Design the closure for two unused G1/4 ports in an aluminium gripper body. One port holds back compressed air at up to 7 bar, the other a vacuum of 75 kPa. Customers take the closure out to fit a hose or a switch, so a common hexagon key must turn it.

Measured from the port's face: a plain seat 13.8 mm across and 2.2 mm deep for an O-ring, then at least 4.8 mm of whole thread. In one of the ports a plastic tube crosses 8.25 mm below the face and must not be touched. The flat around the port is 27 mm high. Make 3,000 a year, and keep them cheap.

At 7 bar the air pushes on the 13.8 mm seat with 150 mm² × 0.7 = 105 N. Spread over about 70 mm² of thread in shear, that is 1.5 MPa, little for glass-filled nylon. So the plug can be moulded complete with its thread, and 3,000 a year share the tool.

It reaches 7 mm below the face and stays 1.25 mm off the tube. An 11.4 mm neck behind the thread carries an 11 × 1.5 O-ring, which the seat squeezes by a fifth. The head is 19 mm across and 3.5 high, drafted and rounded.

The socket takes an 8 mm key and is 8 mm deep, which leaves a 2.5 mm floor. Its corners come within about 1 mm of the neck's surface, so the plug is to be tightened with only 1 N m. The mould's seam crosses the neck under the O-ring and has to be kept fine.

The model, in CadQuery:

```python
"""Side plug."""

import math
import cadquery as cq

EDGE = 0.3
DRAFT = 0.5
RELEASE = 0.1  # how far the cut of the thread's groove runs out past the crest
THREAD_D, PITCH = 13.157, 1.337  # ISO 228 G1/4
NECK_D, SEAT_H, LENGTH = 11.4, 2.2, 7
HEAD_D, SOCKET = 19, 8
HEAD_H, HEAD_R, HEAD_DRAFT, SOCKET_H, SOCKET_LEAD = 3.5, 1, 3, 8, 0.8
NECK_R = 0.5
THREAD_ANGLE, THREAD_DEPTH, THREAD_FLAT, THREAD_START = 55, 0.64, 1 / 6, 45  # Whitworth form; depth and flat in pitches


def slope(angle):
    return math.tan(math.radians(angle))


def thread_turn():
    """One turn of the groove of an ISO 228 thread, rising from height 0."""
    crest, root = THREAD_D / 2 + RELEASE, THREAD_D / 2 - THREAD_DEPTH * PITCH
    narrow = THREAD_FLAT * PITCH / 2
    wide = narrow + (crest - root) * slope(THREAD_ANGLE / 2)
    return (
        cq.Workplane("XZ")
        .polyline([(root, -narrow), (crest, -wide), (crest, wide), (root, narrow)])
        .close()
        .sweep(cq.Wire.makeHelix(PITCH, PITCH, crest), isFrenet=True)
    )


def hexagon(width):
    """Corners of a hexagon, width across flats, with two flats square to X."""
    radius = width / 2 / math.cos(math.radians(30))
    angles = [math.radians(30 + 60 * k) for k in range(6)]
    return [(radius * math.cos(angle), radius * math.sin(angle)) for angle in angles]


head, funnel = HEAD_D / 2, SOCKET / 2 / math.cos(math.radians(30)) + EDGE
neck, crest, run_out = NECK_D / 2, THREAD_D / 2, (THREAD_D - NECK_D) / 4
shank = [
    (neck, 0),
    (neck, run_out - SEAT_H),
    (crest, -run_out - SEAT_H),
    (crest, -LENGTH + crest - neck),
    (neck, -LENGTH),
]
outline = [(0, HEAD_H), (head - HEAD_H * slope(HEAD_DRAFT), HEAD_H), (head, 0), *shank, (0, -LENGTH)]
lead_in = [(0, HEAD_H), (funnel, HEAD_H), (funnel - 2 * SOCKET_LEAD, HEAD_H - SOCKET_LEAD), (0, HEAD_H - SOCKET_LEAD)]

neck_root = cq.selectors.BoxSelector(
    (-neck - 1, -neck - 1, -0.1), (neck + 1, neck + 1, 0.1), boundingbox=True
)
part = (
    cq.Workplane("XZ")
    .polyline(outline)
    .close()
    .revolve(360, (0, 0, 0), (0, 1, 0))
    .edges(">Z")
    .fillet(HEAD_R)
    .edges(neck_root)
    .fillet(NECK_R)
)

# The thread is moulded finished, so its helix is drawn
groove = thread_turn().rotate((0, 0, 0), (0, 0, 1), THREAD_START)
for k in range(math.ceil((LENGTH - SEAT_H) / PITCH) + 1):
    part = part.cut(groove.translate((0, 0, -SEAT_H - k * PITCH)))

# Socket for an ISO 2936 hexagon key
socket = (
    cq.Workplane("XY", origin=(0, 0, HEAD_H - SOCKET_H))
    .polyline(hexagon(SOCKET))
    .close()
    .workplane(offset=SOCKET_H)
    .polyline(hexagon(SOCKET + 2 * SOCKET_H * slope(2 * DRAFT)))
    .close()
    .loft()
)
part = part.cut(socket)
part = part.cut(cq.Workplane("XZ").polyline(lead_in).close().revolve(360, (0, 0, 0), (0, 1, 0)))

result = part
```
